An encoder's glass code disc has to be fixed to its spindle, and its angle must be set after the motor is built, when a circuit board already covers the disc. We need 3,000 a year.

Measure from the rear face of the last bearing's inner ring. The spindle's 10 mm journal stands out 7 mm and has an M4 thread in its end. One M4 x 12 socket screw with a 7.6 mm spring washer clamps this part against the inner ring, whose face reaches 15 mm diameter. The housing round the bearing stands still and reaches 2 mm. The disc is 39 mm across and 1 mm thick, with a 15 mm bore. Its front face belongs at 5 mm. It is cemented on after its tracks are centred. They are read at a radius of 17.5 mm by a beam about 5 mm wide. The board fills 8 to 9.6 mm and has a 16 mm hole in the middle. A spanner must turn the part, and hold it while the screw is tightened.

The setting has to be done from above the board, so the carrier has a nose that comes out through it. The nose is 14 mm across, 1 mm clear of the board's hole all round, and ends at 16 mm. Its last 4 mm has two flats, 12 mm apart, for the spanner.

The disc lies on a 26 mm flange, 2 mm thick, whose rear face is at 5 mm. Its front face, at 3 mm, runs 1 mm clear of the bearing's housing. That gives a ring of cement from 15 to 26 mm and stays clear of the beam. The disc's bore has 0.5 mm round the nose for centring.

The bore slides on the journal with about 0.02 mm of play and is 8 mm deep. The journal ends at 7, so the screw clamps the carrier on the bearing and not on the spindle's end. An 8 mm counterbore, 5 mm deep, sinks the screw's head and washer.

It is turned from 303 bar and bored while held by the nose, and then the flats are milled.

The model, in FreeCAD:

```python
"""Disc carrier."""

import FreeCAD as App
import Part
from FreeCAD import Vector

LEAD = 0.5  # chamfer at the nose's end
CLEAR = {3: 3.4, 4: 4.5, 5: 5.5, 6: 6.6, 8: 9}  # ISO 273 clearance holes
SMALL_BEARING = (10, 26, 8)  # 6000
SEAT_FIT = 0.01
SPINDLE_NECK_D = 14
SPINDLE_M = 4
CARRIER_D, CARRIER_FLANGE, CARRIER_T, CARRIER_L, CARRIER_BORE_L = 26, 3, 2, 16, 8
CARRIER_SINK_D, CARRIER_SINK = 8, 5
CARRIER_AF, CARRIER_FLATS_L = 12, 4  # flats above the board: a spanner turns the disc to the rotor's zero, and holds it against its screw


def half_section(points):
    """The (r, z) outline of a round piece."""
    corners = [Vector(0, r, z) for r, z in points]
    return Part.Face(Part.makePolygon(corners + corners[:1]))


JOURNAL_R = (SMALL_BEARING[0] + SEAT_FIT / 2) / 2
CARRIER_R, CARRIER_BORE_R = SPINDLE_NECK_D / 2, JOURNAL_R + 0.01
CARRIER_FRONT = [(CARRIER_R, 0), (CARRIER_R, CARRIER_FLANGE), (CARRIER_D / 2, CARRIER_FLANGE)]
CARRIER_BACK = [(CARRIER_R - LEAD, CARRIER_L), (CARRIER_R, CARRIER_L - LEAD), (CARRIER_R, CARRIER_FLANGE + CARRIER_T), (CARRIER_D / 2, CARRIER_FLANGE + CARRIER_T)]
CARRIER_BORE = [(CARRIER_BORE_R + 0.3, 0), (CARRIER_BORE_R, 0.3), (CARRIER_BORE_R, CARRIER_BORE_L), (CLEAR[SPINDLE_M] / 2, CARRIER_BORE_L)]

section = half_section([*CARRIER_FRONT, *CARRIER_BACK[::-1], (CLEAR[SPINDLE_M] / 2, CARRIER_L), *CARRIER_BORE[::-1]])
carrier = section.revolve(Vector(0, 0, 0), Vector(0, 0, 1), 360)

sink = Part.makeCylinder(CARRIER_SINK_D / 2, CARRIER_SINK, Vector(0, 0, CARRIER_L - CARRIER_SINK))
flats = [
    Part.makeBox(CARRIER_D, CARRIER_AF, CARRIER_FLATS_L, Vector(-CARRIER_D / 2, y, CARRIER_L - CARRIER_FLATS_L))
    for y in (-1.5 * CARRIER_AF, CARRIER_AF / 2)
]
carrier = carrier.cut([sink, *flats]).removeSplitter()

result = carrier
Part.show(result)
```
